- Sets a sprayer's output: off and three steps, over 270°, by gloved fingers.
- Datum: the control panel's face, on the shaft's axis.
- Shaft: 6 mm with a flat, 4.5 mm across, flatted from 6 to 13 mm above the panel. The flat faces the mark of the chosen setting.
- Its M8 bush ends 5 mm above the panel. The bush's nut is 2 mm high and 11 mm across flats. Both should be hidden.
- Marks on the panel start 24 mm from the axis, and the setting must be readable against them.
- A spring clip ring for a 9.6 mm boss, 4 mm long, is available to take up play on the shaft.
- The panel is wiped with disinfectant. The knob must turn without rubbing on it.
- 1,000 a year.

A hollow cap hides bush and nut, and a boss inside it grips the shaft. That form, with a flatted bore and a slit, suits moulding in ABS.

The skirt is 42 mm across, which leaves 3 mm to the marks, and steps in to a 38 mm grip. The knob is 15 mm high and stands 0.5 mm off the panel. Walls are about 2.2 mm and the top is 2.5 mm.

The 9.6 mm boss starts 5.5 mm above the knob's lower edge, so it clears the bush by 1 mm. Its bore is 5.92 mm, slightly tight on the shaft. A slit of 1 mm, 6 mm deep, lets the boss open as it goes on, and the clip ring then closes it. The flat turns the shaft and fixes the pointer's direction.

The pointer is a groove, 12 mm long and 0.5 mm deep, so wiping can't take it off.

The model, in build123d:

```python
"""Knob. Its pointer lies along x; z = 0 is its lower edge, 0.5 mm above the panel's face. A spring ring closes its slit boss on the shaft."""

from build123d import *

DRAFT = 1
ROOT_R = 1
KNOB_D = 42
KNOB_FACE_D = 36
KNOB_HEIGHT = 15
KNOB_SKIRT, KNOB_GRIP_D = 5, 38
KNOB_SHAFT = 6
KNOB_FLAT = 1.5
KNOB_BOSS_D, KNOB_BOSS_Z, KNOB_SLIT = 9.6, 5.5, 1


def inside_corners(piece, *heights):
    """The edges at which two faces meet in a sharp hollow: all, or those that lie level at one of the heights."""
    normals = {}
    for face in piece.faces():
        for edge in face.edges():
            if not heights or any(all(abs((edge @ k).Z - z) < 0.01 for k in (0, 0.5, 1)) for z in heights):
                normals.setdefault(edge, []).append(face.normal_at(edge @ 0.5))
    return ShapeList(edge for edge, ways in normals.items() if ways[0].get_angle(ways[-1]) > 30 and ways[0].cross(ways[-1]).dot(edge % 0.5) < 0)


def level(z, down=False):
    """The plane at height z, with x and y kept; facing down, y is reversed."""
    return Plane((0, 0, z), (1, 0, 0), (0, 0, -1 if down else 1))


def oblong(size, r=0, spots=((0, 0),), plane=Plane.XY):
    with BuildSketch(plane) as sketch:
        with Locations(*spots):
            if 2 * r == min(size[:2]):
                SlotOverall(max(size[:2]), 2 * r, rotation=90 * (size[1] > size[0]))
            elif r:
                RectangleRounded(*size[:2], r)
            else:
                Rectangle(*size[:2])
    return sketch.sketch


def outline(points, r=0, plane=Plane.XZ):
    """A closed outline; on the XZ plane it is the half section (radius, height) of a round piece."""
    with BuildSketch(plane) as sketch:
        Polygon(*points, align=None)
        if r:
            fillet(sketch.vertices(), r)
    return sketch.sketch


def knob_shaft(d, plane):
    with BuildSketch(plane) as shaft:
        Circle(d / 2)
        split(bisect_by=Plane.YZ.offset(d / 2 - KNOB_SHAFT / 2 + KNOB_FLAT), keep=Keep.BOTTOM)
    return shaft.sketch


r, grip, face, boss, top = KNOB_D / 2, KNOB_GRIP_D / 2, KNOB_FACE_D / 2, KNOB_BOSS_D / 2, KNOB_HEIGHT
with BuildPart() as knob:
    revolve(outline([(r, 0), (r - 0.2, KNOB_SKIRT), (grip + 0.3, KNOB_SKIRT + 0.5), (grip, top - 1), (face, top), (0, top), (0, KNOB_BOSS_Z), (boss, KNOB_BOSS_Z), (boss + 0.1, top - 2.5),
                     (grip - 2.2, top - 2.5), (grip - 1.9, KNOB_SKIRT - 1), (r - 2.3, KNOB_SKIRT - 2), (r - 2.2, 0)]), Axis.Z)
    fillet(inside_corners(knob, KNOB_SKIRT - 2, top - 2.5), ROOT_R)
    extrude(knob_shaft(KNOB_SHAFT - 0.08, level(KNOB_BOSS_Z)), top - 8, mode=Mode.SUBTRACT)
    extrude(oblong((KNOB_SLIT, 2 * KNOB_BOSS_D), plane=level(KNOB_BOSS_Z)), top - 9, taper=DRAFT, mode=Mode.SUBTRACT)
    extrude(oblong((12, 1.2), 0.6, [(10, 0)], level(top)), -0.5, mode=Mode.SUBTRACT)

result = knob.part
```
